Behind the 42 magnets of an outer-rotor motor, this ring closes their flux and passes up to 2.9 N m to an aluminium cap; 1,500 are needed a year. It seats on the cap's 84.13 mm spigot, about 2.4 mm long, against a shoulder from which all depths count: the magnets lie from 2.5 to 10.5 mm with their backs at a radius of 42.0 mm, a fixed lip 84.8 mm across ends 11.6 mm away, and a fixed band 87 mm across faces the ring at 13.1 mm. The field averages 0.68 T over poles 6.0 mm wide, the joint sees -20 to 80 °C, and steel chips must not reach the magnets.

Flux needs steel, and low-carbon S235 carries it well. I turn the ring from tube, which wastes little, and plate it with zinc against rust.

The bore is 84.1 mm. That leaves 0.05 mm of glue behind the magnets and 0.03 mm of press on the spigot. I keep the press light because the aluminium tightens it by another 0.06 mm at 80 °C; retaining compound holds the ring in the cold.

At 87 mm outside, flush with the fixed band, the wall is 1.45 mm. Half a pole's flux gives 0.68 x 3.0 / 1.45 = 1.4 T in it, below saturation.

A width of 12.5 mm leaves 0.6 mm to the band. The open end is bored to 85.4 mm, 1.5 mm deep, and so passes round the lip with 0.3 mm of radial gap. Chips have to turn two corners there. This thinner mouth begins 0.5 mm beyond the magnets, so the full wall backs them.

The model, in FreeCAD:

```python
"""Rotor ring.

z counts from the open end toward the cap, whose shoulder is at z = 12.5; a depth from the shoulder is 12.5 - z.
"""

import FreeCAD as App
import Part
from FreeCAD import Vector

OUTER_D = 87
LEAD_IN = 0.3
EDGE_BREAK = 0.2
STATOR_D = 80
AIR_GAP, BOND_LINE = 0.3, 0.05  # before and behind the magnets
MAGNET_T = 1.7
MAGNET_R = STATOR_D / 2 + AIR_GAP
RING_W = 12.5
RING_BORE = 2 * (MAGNET_R + MAGNET_T + BOND_LINE)
RING_MOUTH_D, RING_MOUTH_DEPTH = 85.4, 1.5  # round the fixed lip

outer, bore, mouth = OUTER_D / 2, RING_BORE / 2, RING_MOUTH_D / 2
points = [
    (mouth, 0),
    (outer - LEAD_IN, 0),
    (outer, LEAD_IN),
    (outer, RING_W - EDGE_BREAK),
    (outer - EDGE_BREAK, RING_W),
    (bore + LEAD_IN, RING_W),
    (bore, RING_W - LEAD_IN),
    (bore, RING_MOUTH_DEPTH),
    (mouth, RING_MOUTH_DEPTH),
]
section = Part.Face(Part.makePolygon([Vector(r, 0, z) for r, z in points + points[:1]]))
ring = section.revolve(Vector(0, 0, 0), Vector(0, 0, 1), 360)

result = ring
Part.show(result)
```
